Front and side walls of a 3 kW, 13.56 MHz matching box. They screen it, and a hand must not reach the fan.

- Origin: middle of the chamber, on the box's floor plate. Walls stand on its edge: x = ±292, front at y = -335.
- The rear walls meet this piece at y = 0. A flat cover lies on top at z = 232.5.
- A low filter compartment, x = -292 to -150, y = 0 to 380, is closed by this piece at z = 132.5. A rod head at (-275, 275) in it must be reachable from above.
- In the front: a 120 mm fan at x = 140, z = 148.5; a 29 mm plug at x = 95, z = 19.5; ten lamps at z = 119.5, from x = -228 at 16 pitch.
- The box, about 25 kg, is lifted off by slings at four corners, two of them here.
- 360 needed yearly.

A screen round RF wants long unbroken walls and few seams, so front, both sides and the filter compartment's skin are one welded piece of folded sheet. 5052 aluminium, 1.9 mm, conducts well and takes a 2 mm inside bend. At this volume a laser and a press brake need no tools of their own.

The fan's guard is cut straight into the front: six ring slots, each 6 mm wide, with a cross to hold the rings. That saves a separate guard and keeps fingers out. Lamps show through 5 mm holes.

A 24 mm ledge folds inward along the front's top edge, and the cover lies on it. Beside it the wall runs up into two eyes with 16 mm holes. If two eyes take the whole box, each carries 125 N on about 45 mm², or 3 N/mm². That is for slings that hang plumb. Drawn together to one hook at 45°, they would also pull an eye inward with up to 125 N, 26 mm above the wall: 3250 N mm on a root of 48 × 1.9 mm gives about 110 N/mm², over half of what 5052-H32 yields at. So the slings must hang from a lifting frame that keeps them plumb. The compartment's roof folds over from the left wall and has a 16 mm hole over the rod. Its fold starts at y = 2, which leaves room for a relief. A flat part that started there too would leave a 2 mm slot, about 140 mm long, along the rear wall, so the flat part comes forward to y = 0.5, the gap that its other welded edge has. Of the slot only the relief beside the fold stays open, 2 mm by 6 mm. The roof's front corner at x = -150 is rounded by 2 mm: the rear wall turns there with a 2 mm inside bend, and a square corner would run 0.5 mm into it.

CAD program (CadQuery, mm):

```python
"""Match front. Its left wall goes on round the low filter box.

Heights are measured from the room's floor: the top of the box's floor plate is at z = 1529.53.
"""

import cadquery as cq


def series(first, pitch, count):
    return [first + pitch * k for k in range(count)]


def both(half, middle=0):
    return middle - half, middle + half


SHEET, ALLOY_BEND = 1.9, 2  # covers and cabinets, and their inside radius in aluminium or stainless
FOLD, CORNER_GAP = SHEET + ALLOY_BEND, 0.5  # the room left for a fold, and at a corner that is welded after folding
PLATE_10 = 9.53
ENGRAVED, SEAM_W = 0.3, 1  # depth and width of a seam that the laser engraves
FAN_HOLES = {120: 105, 80: 71.5}
COUPLER_D = 29
HOUSING_TOP = 1520
MATCH_X, MATCH_Y, MATCH_Z = both(292), (-335, 380), (HOUSING_TOP + PLATE_10, 1762)
MATCH_STEP, FILTER_TOP = (-150, 0), 1662  # corner and top of the low filter box
FRONT_EYES = both(257)
FRONT_LEDGE = both(220)
MATCH_SEAM_Z, MATCH_LAMPS = 1568, [(x, 1649) for x in series(-228, 16, 10)]
MATCH_RIVETS = [(277, 1690), (277, 1635), (-258, 1541), (-186, 1541), *[(u, 1745) for x in FRONT_EYES for u in both(12, x)]]
SIDE_RIVETS_AT, SIDE_RIVETS_R, SIDE_RIVETS = (-120, 1660), 85, 12
TIE_SCREW = (-275, 275)
MATCH_FAN = (140, 1678)
FAN_PLATE_HALF = 81
PENDANT_SOCKET = (95, 1549)

(left, right), (front, back), (floor, top), (x, y) = MATCH_X, MATCH_Y, MATCH_Z, MATCH_STEP


def block(xs, ys, zs):
    return cq.Workplane("XY", origin=(xs[0], ys[0], zs[0])).box(
        xs[1] - xs[0], ys[1] - ys[0], zs[1] - zs[0], centered=False
    )


def bent(outside, inside, corners):
    """Folded sheet between two blocks, with its bends at the corners."""
    return outside.edges(corners).fillet(FOLD).cut(inside.edges(corners).fillet(ALLOY_BEND))


def on_front(u=0, v=0):
    """A workplane on the front's outside; negative extrusions go into the sheet."""
    return cq.Workplane("XZ", origin=(u, front, v))


def lifting_eye(u):
    return (
        on_front(u, top)
        .polyline([(-24, 0), (24, 0), (16, 36), (-16, 36)])
        .close()
        .extrude(-SHEET)
        .edges("|Y and >Z")
        .fillet(15)
        .cut(on_front(u, top + 18).circle(8).extrude(-SHEET))
    )


# front with its two side walls
wall = bent(
    block((left, right), (front, y), MATCH_Z),
    block((left + SHEET, right - SHEET), (front + SHEET, y), MATCH_Z),
    "|Z and <Y",
)

# walls of the filter box
filter_z = (floor, FILTER_TOP - SHEET - CORNER_GAP)
wall = wall.union(
    bent(
        block((left, x), (y, back), filter_z),
        block((left + SHEET, x), (y, back - SHEET), filter_z),
        "|Z and <X and >Y",
    )
)

# top of the filter box, with a relief at both sides of its fold
lid_y = (y + 2, back - FOLD - 2)
wall = (
    wall.cut(block((left, left + SHEET), (lid_y[0] - 2, lid_y[1] + 2), (FILTER_TOP - FOLD - 1, FILTER_TOP)))
    .union(
        bent(
            block((left, x - ALLOY_BEND), lid_y, (FILTER_TOP - 10, FILTER_TOP)),
            block((left + SHEET, x - ALLOY_BEND), lid_y, (FILTER_TOP - 10, FILTER_TOP - SHEET)),
            "|Y and <X and >Z",
        )
    )
    .union(  # the flat part reaches the rear wall, and its round corner clears that wall's bend
        block((left + FOLD + 2, x), (y + CORNER_GAP, back), (FILTER_TOP - SHEET, FILTER_TOP))
        .edges("|Z and >X and <Y")
        .fillet(ALLOY_BEND)
    )
    .cut(cq.Workplane("XY", origin=(*TIE_SCREW, floor)).circle(8).extrude(140))
)

# ledge along the top of the front
wall = wall.cut(
    block((FRONT_LEDGE[0] - 2, FRONT_LEDGE[1] + 2), (front, front + SHEET), (top - FOLD - 1, top))
).union(
    bent(
        block(FRONT_LEDGE, (front, front + 24), (top - 10, top)),
        block(FRONT_LEDGE, (front + SHEET, front + 24), (top - 10, top - SHEET)),
        "|X and <Y and >Z",
    )
)

for eye_x in FRONT_EYES:
    wall = wall.union(lifting_eye(eye_x))

# fan guard
bar = on_front(*MATCH_FAN).rect(240, 3).extrude(-SHEET)
fan_centre = (MATCH_FAN[0], front, MATCH_FAN[1])
fan_axis_end = (MATCH_FAN[0], front + 1, MATCH_FAN[1])
bars = bar.rotate(fan_centre, fan_axis_end, 45).union(bar.rotate(fan_centre, fan_axis_end, 135))
for d in range(120 - 4, 30, -16):
    slots = on_front(*MATCH_FAN).circle(d / 2).circle(d / 2 - 6).extrude(-SHEET).cut(bars)
    wall = wall.cut(slots)
wall = wall.cut(
    on_front(*MATCH_FAN).rarray(FAN_HOLES[120], FAN_HOLES[120], 2, 2).circle(2.5).extrude(-SHEET)
)

wall = wall.cut(on_front(*PENDANT_SOCKET).circle(COUPLER_D / 2).extrude(-SHEET))
wall = wall.cut(on_front().pushPoints(MATCH_LAMPS).circle(2.5).extrude(-SHEET))

# engraved seams
wall = wall.cut(on_front(0, MATCH_SEAM_Z).rect(560, SEAM_W).extrude(-ENGRAVED))
seam_length = 2 * (FAN_PLATE_HALF - 8)
wall = wall.cut(  # seam of the fan's plate
    on_front(*MATCH_FAN)
    .pushPoints([(-FAN_PLATE_HALF, 0), (FAN_PLATE_HALF, 0)])
    .rect(SEAM_W, seam_length)
    .extrude(-ENGRAVED)
)
wall = wall.cut(
    on_front(MATCH_FAN[0], MATCH_FAN[1] - FAN_PLATE_HALF).rect(seam_length, SEAM_W).extrude(-ENGRAVED)
)

# The rivets themselves aren't drawn.
wall = wall.cut(on_front().pushPoints(MATCH_RIVETS).circle(2.5).extrude(-SHEET))
wall = wall.cut(
    cq.Workplane("YZ", origin=(left, *SIDE_RIVETS_AT))
    .polarArray(SIDE_RIVETS_R, 0, 360, SIDE_RIVETS)
    .circle(3)
    .extrude(SHEET)
)

result = wall
```
